A welding arm rides on a carriage at the front of a parallelogram lift, and one of these parts stands at each side of it, carrying the load from the arm's seat back to the lift's pivots. With the lower pivot as datum, the upper pivot lies 300 mm above it, and both are steel tubes of 90 mm diameter that cross the carriage. The seat plate's underside is 426.5 mm up and the arm's axis 363 mm ahead. A floor plate lies with its underside at 207 mm, and a front plate meets the sides 505 mm ahead. Weight and hard braking of the arm bend the carriage with 2.6 kN m, shared by both sides. The torch must not sway. 120 a year.

Stiffness matters more than strength, since any flex here is magnified at the torch. A flat upright plate is stiff in just the plane that is loaded, so each side is one piece of 15 mm S355, laser-cut and welded to its neighbours.

- **Front part:** it fills the whole 219.5 mm between floor and seat. Even at the 50 mm hole near the front, half the moment gives 1.3 kN m / 106,000 mm³ = 12 N/mm².
- **Rear part:** the plate drops to 70 mm below the lower pivot and runs 70 mm behind both, which leaves at least 19 mm of steel round the tubes.
- **Pivot holes:** 90.4 mm, so the tubes slide through both sides and are welded in place.
- **Corners:** radii of 20 to 66 mm lead the load from the deep rear into the front without a notch.

Both sides are the same flat part, which halves the drawings.

The part in CadQuery (millimetres):

```python
"""Carriage side.

x runs to the rear from the front axle and z up from the floor, so the lower pivot lies at x = 395, z = 335; y runs through the plate's thickness.
"""

import cadquery as cq

ARM_SEAT = 785
PIVOT_X = (395, 1335)
PIVOT_Z = (335, 635)
PIVOT_TUBE_D = 90
CARRIAGE_THICK = 15
CARRIAGE_SEAM = -110
CARRIAGE_FLOOR = 542
PEDESTAL_THICK = 25
BAND_Z = (674, 775)
PEDESTAL_FACING = 1.5  # taken off the top of the seat plate after welding

PEDESTAL_LOW = ARM_SEAT + PEDESTAL_FACING - PEDESTAL_THICK


def make_carriage_side():
    x, (low, high) = PIVOT_X[0], PIVOT_Z
    # corners (x, z, radius)
    corners = [
        (CARRIAGE_SEAM, PEDESTAL_LOW, 0),
        (CARRIAGE_SEAM, CARRIAGE_FLOOR, 0),
        (100, CARRIAGE_FLOOR, 20),
        (x - 22, low - 70, 55),
        (x + 70, low - 70, 66),
        (x + 70, high + 60, 60),
        (x + 5, PEDESTAL_LOW, 20),
    ]
    part = (
        cq.Workplane("XZ")
        .polyline([(u, v) for u, v, _ in corners])
        .close()
        .extrude(-CARRIAGE_THICK)
    )
    for u, v, radius in corners:
        if radius:
            corner = cq.selectors.NearestToPointSelector((u, CARRIAGE_THICK / 2, v))
            part = part.edges("|Y").edges(corner).fillet(radius)

    holes = (
        cq.Workplane("XZ")
        .pushPoints([(0, BAND_Z[0] + 3)])
        .circle(50 / 2)
        .pushPoints([(x, z) for z in PIVOT_Z])
        .circle((PIVOT_TUBE_D + 0.4) / 2)
        .extrude(-CARRIAGE_THICK)
    )
    return part.cut(holes)


result = make_carriage_side()
```
